Two axes of a camera head are each driven by a stepper and a worm. This part carries worm and motor as one unit; 240 a year.

Datum: x along the worm from the middle of its mesh, y toward the wheel, z up from the housing's wall.

- Worm axis: z = 23 mm. Wheel: axis at y = 27.6, 45.6 mm across, z = 19 to 27 mm.
- Bearings: 607 (19 x 6) from x = −24, and 625 (16 x 5) from x = 15.5 mm. A ring, M20 x 1 and 6 mm long, presses on the 607 from outside. There may be no end play.
- Coupling: 12 mm across, x = 21 to 35.2, with a set screw at x = 23.5 mm, reached from above.
- Motor: NEMA 17, face at x = 37.5 mm.
- Wall: 5 mm holes for M4 screws at (−22.3, 0), (26.5, 6) and (33, −9). A 36 mm spigot on the wheel's axis rises 6.5 mm.
- The mesh is set by sliding the part 0.5 mm either way.
- A housing wall stands at y = −23.2 mm.
- Load: 4 N m at the wheel, both directions.

At 4 N m the wheel pushes the worm along its axis with 4 / 0.021 = 190 N, either way. None of it may reach the motor. So the 625 lies on a shoulder at x = 20.5 mm, and the threaded ring presses the 607 toward it.

The part is milled from 6061. Thread and both bearing seats are cut in line from one end while the block is still solid, which keeps the worm true. Then the middle is opened for the wheel, leaving a 4 mm web between the cheeks.

The wheel comes close. The corner of the near bearing's nose would cut into its rim, so 2 mm is taken off and leaves nearly 0.6 mm, more than the 0.5 mm of slide. A round bite of 19 mm radius in the web clears the spigot by 1 mm.

The motor's cheek is 42 mm wide, with a pilot bore and four screw holes. A 3.4 mm hole from above reaches the coupling's screw. Three M4 threads in the foot hold it.

The part in build123d (millimetres):

```python
"""Worm bracket. The worm lies along x, WORM_Z above the foot."""

import math
from build123d import *

PITCH = {2: 0.4, 3: 0.5, 4: 0.7, 5: 0.8, 6: 1, 8: 1.25}  # coarse threads
CLEAR = {2: 2.4, 3: 3.4, 4: 4.5, 5: 5.5, 6: 6.6, 8: 9}  # clearance holes
LEAD = 0.5
SPIGOT_D = 36
WORM_MODULE, WORM_TEETH, WORM_PD = 1, 42, 13  # hardened worms in throated bronze wheels, packed with grease: two teeth bear on lines 4 long, with 240 MPa at 2.5 N m and 300 at 4
WORM_HELIX = math.degrees(math.asin(WORM_MODULE / WORM_PD))
WORM_LEAD = math.pi * WORM_MODULE / math.cos(math.radians(WORM_HELIX))
WORM_CENTRES = (WORM_PD + WORM_TEETH * WORM_LEAD / math.pi) / 2
WORM_Z = 23
FAR_BEARING, NEAR_BEARING, FAR_X, NEAR_X, MOTOR_X = (7, 19, 6), (5, 16, 5), -24, 15.5, 37.5  # 607 and 625
NEAR_SHOULDER_X = NEAR_X + NEAR_BEARING[2]
ADJUSTER_D = 20
ADJUSTER_L = 6
COUPLING_L = 14.2
COUPLING_HUB = 5
COUPLING_X = 21
COUPLING_ROOM = 13.5
COUPLING_SCREWS = (COUPLING_X + COUPLING_HUB / 2, COUPLING_X + COUPLING_L - COUPLING_HUB / 2)
FAR_CHEEK, MOTOR_CHEEK, BRACKET_WEB, NOSE_RELIEF = (FAR_X - ADJUSTER_L, -17.5, 24), (28.5, MOTOR_X, 42), 4, 2  # from, to, width
BRACKET_SCREWS = [(-22.25, 0), (26.5, 6), (33, -9)]
NEMA = 31
NEMA_PILOT = (22, 2)


def outline(points):
    """A sketch through corners (u, v) or (u, v, radius)."""
    turn = sum(a[0] * b[1] - a[1] * b[0] for a, b in zip(points, points[1:] + points[:1]))
    with BuildSketch() as sketch:
        Polygon(*[p[:2] for p in points][::1 if turn > 0 else -1], align=None)
        for u, v, *radius in points:
            if radius:
                fillet(sketch.vertices().sort_by_distance((u, v, 0))[0], radius[0])
    return sketch.sketch


def square_of(length, width=None):
    return [(x * length / 2, y * (width or length) / 2) for x in (-1, 1) for y in (-1, 1)]


def facing(point, way, along=None):
    """A place whose z points that way."""
    return Plane(point, along or ((0, 1, 0) if abs(way[0]) > 0.5 else (1, 0, 0)), way).location


def beneath(points, z):
    return [facing((x, y, z), DOWN) for x, y in points]


def tapped(size, depth):
    """A blind tapped hole, with the tap drill running on past the thread."""
    Hole(size / 2, depth)
    Hole((size - PITCH[size]) / 2, depth + 2 * PITCH[size])


DOWN = (0, 0, -1)
AHEAD = (1, 0, 0)
BACK = (-1, 0, 0)
STANDING = (Align.CENTER, Align.CENTER, Align.MIN)


def bracket_plan(*corner):
    narrow, wide = FAR_CHEEK[2] / 2, MOTOR_CHEEK[2] / 2
    half = [(FAR_CHEEK[0], narrow), (MOTOR_CHEEK[0], narrow, *corner), (MOTOR_CHEEK[0], wide), (MOTOR_CHEEK[1], wide)]
    with BuildSketch() as plan:
        add(outline([*half, *((x, -y, *r) for x, y, *r in half[::-1])]))
        with Locations((0, WORM_CENTRES)):
            Circle(SPIGOT_D / 2 + 1, mode=Mode.SUBTRACT)
    return plan.sketch


with BuildPart() as bracket:
    extrude(bracket_plan(), BRACKET_WEB)
    for x0, x1, width in (FAR_CHEEK, MOTOR_CHEEK):
        with Locations(((x0 + x1) / 2, 0)):
            Box(x1 - x0, width, WORM_Z + width / 2, align=STANDING)
    half = FAR_CHEEK[2] / 2
    extrude(outline([(NEAR_X, -half), (MOTOR_CHEEK[0], -half), (MOTOR_CHEEK[0], half), (NEAR_X + NOSE_RELIEF, half), (NEAR_X, half - NOSE_RELIEF)]), WORM_Z + half)  # nose for the near bearing
    with Locations(facing((FAR_CHEEK[0], 0, WORM_Z), BACK)):
        Hole(ADJUSTER_D / 2, ADJUSTER_L - LEAD)
        Hole(FAR_BEARING[1] / 2, FAR_CHEEK[1] - FAR_CHEEK[0])  # H7, so that both outer rings slide
        Hole(NEAR_BEARING[1] / 2, NEAR_SHOULDER_X - FAR_CHEEK[0])
    with Locations(facing((MOTOR_X, 0, WORM_Z), AHEAD)):
        CounterBoreHole(COUPLING_ROOM / 2, NEMA_PILOT[0] / 2, NEMA_PILOT[1] + LEAD, MOTOR_X - NEAR_X)
        with Locations(*square_of(NEMA)):
            Hole(CLEAR[3] / 2, MOTOR_X - MOTOR_CHEEK[0])  # NEMA 17
    with Locations((COUPLING_SCREWS[0], 0, WORM_Z + half)):
        Hole(CLEAR[3] / 2, half)  # way to the coupling's set screw
    with Locations(*beneath(BRACKET_SCREWS, 0)):
        tapped(4, 7)

result = bracket.part
```
